- Seals the hole over a switch in the dry core of a pool robot, passes on the button's push, and lets lamp light through.
- Datum: top of the deck, on the button's axis.
- Deck: a round recess 32.2 mm across and 1.2 mm deep, with a 15 mm hole in its middle. Four lamp windows of 4.4 mm lie on a 24 mm circle.
- A flat ring, open to 22.3 mm across, is screwed down on the deck and clamps the edge.
- The button's stem is 3.7 mm across and ends at -2.4 mm. It moves down 1.2 mm.
- The switch's top lies at -6.4 mm and needs 5 N; its own travel is a fraction of a millimetre.
- Water to 2 m (0.02 MPa) must not press the switch.
- Yearly need: 50,000.

Silicone is soft, passes light and stands pool water. The piece is simple enough to press, with its flash at the rim.

The disc is 32 mm across and 1.2 mm thick, flush with the deck. Near its edge a bead stands 0.3 mm higher, so the clamped ring squeezes it from 1.5 to 1.2 mm, or 20 %. Over the hole the web thins to 0.8 mm, so that it follows the stem.

In the middle a cup takes the stem. Its floor lies 0.2 mm above the stem's end, which keeps the two in touch. Below it a solid plug ends in a nib 0.9 mm high that just meets the switch. The stem travels further than the switch does: with the preload, and some 0.25 mm of travel in the switch, 1.2 + 0.2 - 0.25 = 1.15 mm is left to take up. That is more than the nib's whole height, so the nib squashes first and the plug above it must give the rest. The two also take up the scatter of the parts.

At 2 m the water pushes on the 15 mm hole with 177 mm² x 0.02 MPa = 3.5 N. Even if all of it reached the switch, that is below 5 N. The 0.2 mm of preload takes part of that margin, so it is to be tested at depth.

The model, in CadQuery:

```python
"""Button membrane. A sealing bead, a flat over the lamps, and a diaphragm with a cup for the button's stem. The soft nib under it helps to take up the scatter of the parts. The top of the deck lies at z = 170."""

import cadquery as cq

TURRET_Z = 170
MEMBRANE_R = 16
MEMBRANE_T = 1.5
MEMBRANE_SEAT = 1.2
DIAPHRAGM_R = 7.5
STEM_Z = 167.6
NIB_H = 0.9
CUP_PRELOAD = 0.2
KEY_BOARD = (36, 34, 1.6)
KEY_BOARD_Z = 158.9
SWITCH_H = 3.1


def turned(profile):
    """A body of revolution about z from (radius, height) corners."""
    return cq.Workplane("XZ").polyline(profile).close().revolve(360, (0, 0), (0, 1))


tip = KEY_BOARD_Z + KEY_BOARD[2] + SWITCH_H
seat, cup, bead = TURRET_Z - MEMBRANE_SEAT, STEM_Z + CUP_PRELOAD, MEMBRANE_R - 1.5
membrane = turned([(0, cup), (2, cup), (2.3, seat + 0.8), (DIAPHRAGM_R - 1, seat + 0.8), (DIAPHRAGM_R, TURRET_Z), (bead, TURRET_Z), (bead + 0.3, seat + MEMBRANE_T), (MEMBRANE_R - 0.3, seat + MEMBRANE_T),
                   (MEMBRANE_R, TURRET_Z), (MEMBRANE_R, seat), (3.3, seat), (2.8, tip + NIB_H), (1.1, tip + NIB_H), (0.8, tip), (0, tip)])

result = membrane
```
